- Job: rear half of an RJ45 coupler's body. It carries the rear socket and the releasable hold on the panel's upper edge.
- Datum: depths forward from the rear face, heights from its lower edge, in mm.
- Socket: IEC 60603-7, 11.9 x 6.8, plug underside at height 3.7, tab down. Push 20 N, pull 50 N.
- Panel's upper edge: height 19.25, depth 20.1 to 21.7. It must hold 21 N backward, not rattle, and let go under 30 N from one finger.
- Front half: end face at depth 15.05 when joined for good, section 14.66 x 16.26, roof at 16.1. Inside each side wall it has a groove 1.2 tall at height 9.85; the two groove floors are 12.4 apart. The joint carries 29 N.
- Insert: board 11.9 wide, heights 13.4 to 14.2, from depth 1.7; tails to 14.65; carrier 12.15 wide, heights 11.8 to 13.4, depths 4.4 to 8.6; eight spring tips at 1.02 pitch, depth 8.7, height 8.77, rising 0.7.
- V-0 plastic; 500,000 a year.

The latch decides the material. It must sink 0.95 mm at the barb: 0.8 of catch and 0.15 of preload against rattle. The arm is 1.25 thick beyond its root radius and about 10 wide, on a post 1.45 thick that bends with it. Full travel of 1.25 takes about 13 N at the tip: 13 x 9.15 / 2.63 = 45 MPa, peaking near 55 in the radius. That is too much for ABS but under polycarbonate's yield, so I mould the piece in V-0 polycarbonate. The tip then meets the front half's roof, which limits the bending.

The arm reaches forward past the seam, so the mould opens the gap beneath it; only the barb's back needs a slide.

A ridge 0.3 high runs round the end face for an ultrasonic weld and melts by 0.2. Two tongues 1.1 tall align the halves. Inside are the plug's shoulders at 1.8, its stop at 7.9 and a comb of 0.65 mm slots for the springs.

The model, in CadQuery:

```python
"""Rear housing.

y = 0 is the middle of the seam before the weld; the rear face is at y = 15, its lower edge at z = 0.
So a depth d from the rear face lies at y = 15 - d.
The half is drawn with its face at y = -15 and then turned round; the latch is drawn in place.
"""

from math import cos, radians, tan
import cadquery as cq

WIDTH, HEIGHT, LENGTH = 14.4, 16.0, 30.0
CORNER_R, EDGE_R, END_WALL, SEAM, DRAFT = 0.5, 0.25, 1.4, 0.5, 0.5
HALF = (LENGTH - SEAM) / 2
PORT_W, PORT_H, NOTCH_W, TAB_W = 11.9, 6.8, 6.3, 4.06
LEDGE_Z, LEDGE_T, SHOULDER_Z, FLOOR_Z, RAMP_H = 3.7, 1.3, 2.3, 1.1, 0.65
PORT_TOP = LEDGE_Z + PORT_H
SHOULDER_DEPTH, STOP_DEPTH = 1.8, 7.9  # a latched plug, 5.89 from its catch to its front, has 0.2 of play
POCKET_DEPTH, POCKET_TOP = 10.3, 7.2  # room for the plug's nose, up to the middle of the port
PINS, PITCH = 8, 1.02
PIN_X = [(n - (PINS - 1) / 2) * PITCH for n in range(PINS)]
CROSS_WALL, COMB_SLOT = 1.2, 0.65
COMB_H = 1.1  # teeth no higher than the tips need, so that they fill
FUNNEL_W, FUNNEL_H = 0.9, 0.35  # the teeth are pointed: they gather a spring that comes 0.2 off its place
RAIL_T, RAIL_GAP = 1.2, 8.4  # rails over the port: they guide the plug below and the holder above
ROOM_W, ROOM_FLOOR, ROOM_R, TAIL_ROOM_W, ROOF_Z, PLAY = 12.2, 1.25, 0.3, 11.1, 14.95, 0.1  # room for the insert
LAP, LAP_GAP, LAP_T, LAP_Z, LAP_LEAD = 1.5, 9.8, 1.1, 9.85, 0.25
DIRECTOR_W, DIRECTOR_H, DIRECTOR_FLANK, DIRECTOR_INSET, LAND_INSET = 0.5, 0.3, 35, 0.45, 0.3
COLLAPSE = 0.2  # the halves stand as they do before the weld, which melts the director and closes them by this much
CRUSH_W, CRUSH_H, CRUSH_SPAN = 1.0, 0.3, 6.0  # ribs on the end walls: the closing halves crush them on the board's ends
CATCH_DEPTH, RIB_DEPTH = 8.1, 9.8
BARB_DEPTH, PAD_DEPTH = CATCH_DEPTH + COLLAPSE, RIB_DEPTH + COLLAPSE  # behind the coupler's front face; the weld brings them in line with the front half's own hook and stop ribs for the panel
LATCH_Z, LATCH_TOP = 17.85, 19.4  # its underside at the root, its back at the barb
LATCH_T, POST_T, LATCH_RISE, LATCH_TIP, LATCH_R, HEEL_R = 1.15, 1.45, 0.1, 5.3, 0.8, 0.4
LATCH_ROOT_W, LATCH_TIP_W = 10.2, 9.2
BARB_H, BARB_LAND = 0.8, 0.4
TIP_LAND = 0.5
PAD_W, PAD_L, PAD_H = 2.8, 0.9, 0.3
STRIP_T = 0.35
BEND_R = 0.7
NOSE_DEPTH, LEG_Z, TIP_DEPTH = 2.2, 12.85, 8.7
SPRING_ANGLE = 20.5
NOSE_R = BEND_R + STRIP_T / 2
APEX_DEPTH = NOSE_DEPTH + NOSE_R - NOSE_R / tan(radians(SPRING_ANGLE / 2))  # where leg and spring would meet
TIP_Z = LEG_Z - (TIP_DEPTH - APEX_DEPTH) * tan(radians(SPRING_ANGLE))
SLOT_Z = TIP_Z - STRIP_T / 2 * cos(radians(SPRING_ANGLE))  # the tips bear on the ends of the comb's slots
BOARD_T = 0.8
BOARD_Z = 13.4
SLOPE = tan(radians(DRAFT))
RAMP_Z = FLOOR_Z - STOP_DEPTH * SLOPE - RAMP_H  # the ramp's lower edge, in the socket's face


def y_at(depth):
    """The y of a depth behind the face at y = -15: the socket's, before the half is turned, or for the latch the coupler's front."""
    return depth - LENGTH / 2


def drafted(start, end, angle, width, low, high, radius=0.0, corners=None, x=0.0, neutral=None):
    """A rectangle drawn from one depth to another, true to size at neutral or start; a positive angle narrows it inward."""
    wide, side = (start, 1) if angle >= 0 else (end, -1)  # drawn from its wide end
    grow = ((neutral or start) - wide) * tan(radians(angle))
    section = cq.Sketch().rect(width + 2 * grow, high - low + 2 * grow)
    if radius:
        section = section.vertices(corners).fillet(radius + grow)
    plane = cq.Plane((x, y_at(wide), (low + high) / 2), (-side, 0, 0), (0, side, 0))
    return cq.Workplane(plane).placeSketch(section).extrude(end - start, taper=abs(angle))


def outline(depth, inset=0.0):
    """The body's section at that depth, smaller by inset on every side: width, lower edge, upper edge, corner radius."""
    grow = depth * SLOPE - inset
    return WIDTH + 2 * grow, -grow, HEIGHT + grow, max(CORNER_R + grow, EDGE_R)


def port_room():
    """The plug's room with its stepped notch, cored from the face; the cross wall stops the plug."""
    port = drafted(0, STOP_DEPTH, DRAFT, PORT_W, LEDGE_Z, PORT_TOP, neutral=STOP_DEPTH)
    notch = drafted(0, POCKET_DEPTH, DRAFT, NOTCH_W, SHOULDER_Z, POCKET_TOP, neutral=STOP_DEPTH)
    floor = (
        cq.Workplane("YZ")
        .polyline([
            (y_at(0), RAMP_Z),  # ramp for the plug's tab
            (y_at(SHOULDER_DEPTH), FLOOR_Z + (SHOULDER_DEPTH - STOP_DEPTH) * SLOPE),
            (y_at(POCKET_DEPTH), FLOOR_Z + (POCKET_DEPTH - STOP_DEPTH) * SLOPE),
            (y_at(POCKET_DEPTH), PORT_TOP),
            (y_at(0), PORT_TOP),
        ])
        .close()
        .extrude(TAB_W, both=True)
    )
    tab = drafted(0, POCKET_DEPTH, DRAFT, TAB_W, 0, LEDGE_Z, neutral=STOP_DEPTH).intersect(floor)
    return port.union(notch).union(tab)


def side_ribs(span, start, end):
    """The joint's ribs on both side walls."""
    width = (span - LAP_GAP) / 2
    rib = drafted(start, end, DRAFT, width, LAP_Z - LAP_T / 2, LAP_Z + LAP_T / 2, x=(LAP_GAP + width) / 2, neutral=HALF)
    return rib.mirror("YZ", (0, 0, 0), union=True)


def inner_room():
    """The insert's room, the comb's slots and the hollows under the ledges, cored from the seam."""
    end, under, over, ridge = HALF + SEAM, LEDGE_Z - LEDGE_T, PORT_TOP + RAIL_T, SLOT_Z + COMB_H
    port_end, pocket_end = STOP_DEPTH + CROSS_WALL, POCKET_DEPTH + CROSS_WALL
    rail_gap = drafted(END_WALL, port_end, -DRAFT, RAIL_GAP, ridge, HEIGHT)
    round_port = drafted(END_WALL, port_end, DRAFT, WIDTH, under, over).cut(rail_gap)
    room = (
        drafted(END_WALL, end, -DRAFT, ROOM_W, ROOM_FLOOR, BOARD_Z + BOARD_T, ROOM_R, "<Y")
        .union(drafted(END_WALL, end, -DRAFT, TAIL_ROOM_W, BOARD_Z, ROOF_Z))
        .cut(drafted(END_WALL, SHOULDER_DEPTH, DRAFT, WIDTH, 0, LEDGE_Z))
        .cut(round_port)
        .cut(drafted(END_WALL, pocket_end, DRAFT, NOTCH_W + 2 * CROSS_WALL, under, POCKET_TOP + CROSS_WALL / 2))
        .cut(drafted(END_WALL, pocket_end, DRAFT, WIDTH, POCKET_TOP, POCKET_TOP + CROSS_WALL))
        .cut(side_ribs(WIDTH, END_WALL, end))
    )
    half = [(COMB_SLOT / 2, SLOT_Z), (COMB_SLOT / 2, ridge - FUNNEL_H), (FUNNEL_W / 2, ridge)]
    slot = (
        cq.Workplane("XZ", origin=(0, y_at(port_end), 0))
        .polyline(half + [(-x, z) for x, z in half[::-1]])
        .close()
        .extrude(CROSS_WALL)
    )
    for x in PIN_X:
        room = room.union(slot.translate((x, 0, 0)))
    crush = (
        cq.Workplane("XY", origin=(0, y_at(END_WALL), BOARD_Z))
        .polyline([(-CRUSH_W / 2, 0), (CRUSH_W / 2, 0), (0, CRUSH_H)])
        .close()
        .extrude(HEIGHT - BOARD_Z)
    )
    for x in (-CRUSH_SPAN / 2, CRUSH_SPAN / 2):
        room = room.cut(crush.translate((x, 0, 0)))
    return room


def half_shell(room):
    """The body with its port, ledges, catch shoulders and comb."""
    return (
        drafted(0, HALF, -DRAFT, *outline(0))
        .cut(port_room())
        .faces("<Y")
        .edges()
        .filter(lambda e: abs(e.Center().z - RAMP_Z) > 0.01)  # all but the ramp's edge
        .fillet(EDGE_R)
        .cut(room)
    )


def latch():
    """The cantilever with its ramped barb, and the pad that stands behind the panel's edge."""
    root, heel, catch, tip = SEAM / 2, SEAM / 2 + POST_T, y_at(BARB_DEPTH), y_at(LATCH_TIP)
    tip_z, crest = LATCH_Z + LATCH_RISE, LATCH_TOP + BARB_H
    arm = (
        cq.Workplane("YZ")
        .polyline([
            (root, HEIGHT), (heel, HEIGHT), (heel, LATCH_Z + LATCH_T), (catch, LATCH_TOP), (catch, crest),
            (catch - BARB_LAND, crest), (tip, tip_z + TIP_LAND), (tip, tip_z), (root, LATCH_Z),
        ])
        .close()
        .extrude(LATCH_ROOT_W / 2, both=True)
        .edges(cq.selectors.NearestToPointSelector((0, heel, LATCH_Z + LATCH_T)))
        .fillet(LATCH_R + LATCH_T)
        .edges(cq.selectors.NearestToPointSelector((0, root, LATCH_Z)))
        .fillet(LATCH_R)
    )
    plan = (  # it narrows toward the tip
        cq.Workplane("XY")
        .polyline([
            (-LATCH_TIP_W / 2, tip), (LATCH_TIP_W / 2, tip), (LATCH_ROOT_W / 2, root),
            (LATCH_ROOT_W / 2, heel), (-LATCH_ROOT_W / 2, heel), (-LATCH_ROOT_W / 2, root),
        ])
        .close()
        .extrude(crest)
    )
    pad = (
        cq.Workplane("XY", origin=(0, y_at(PAD_DEPTH), LATCH_TOP + PAD_H - LATCH_T))
        .box(PAD_W, PAD_L, LATCH_T, centered=(True, False, False))
    )
    return arm.intersect(plan).union(pad)


land, room = HALF + SEAM - DIRECTOR_H, inner_room()
# land at the bottom of the seam
seam_land = drafted(HALF, land, 0, *outline(HALF, LAND_INSET)).cut(room)
# energy director, before the weld melts it
director = drafted(land, HALF + SEAM, DIRECTOR_FLANK, *outline(HALF, DIRECTOR_INSET)).cut(
    drafted(land, HALF + SEAM, -DIRECTOR_FLANK, *outline(HALF, DIRECTOR_INSET + DIRECTOR_W))
)
tongues = (
    side_ribs(ROOM_W + 2 * (HALF - END_WALL) * SLOPE - PLAY, HALF, HALF + SEAM + LAP)
    .faces(">Y")
    .edges()
    .chamfer(LAP_LEAD)
)
half = half_shell(room).union(seam_land).union(director).union(tongues)

housing = (
    half.rotate((0, 0, 0), (0, 0, 1), 180)
    .union(latch())
    .edges("|X")
    .edges(cq.selectors.NearestToPointSelector((0, SEAM / 2 + POST_T, HEIGHT)))
    .fillet(HEEL_R)
)

result = housing
```
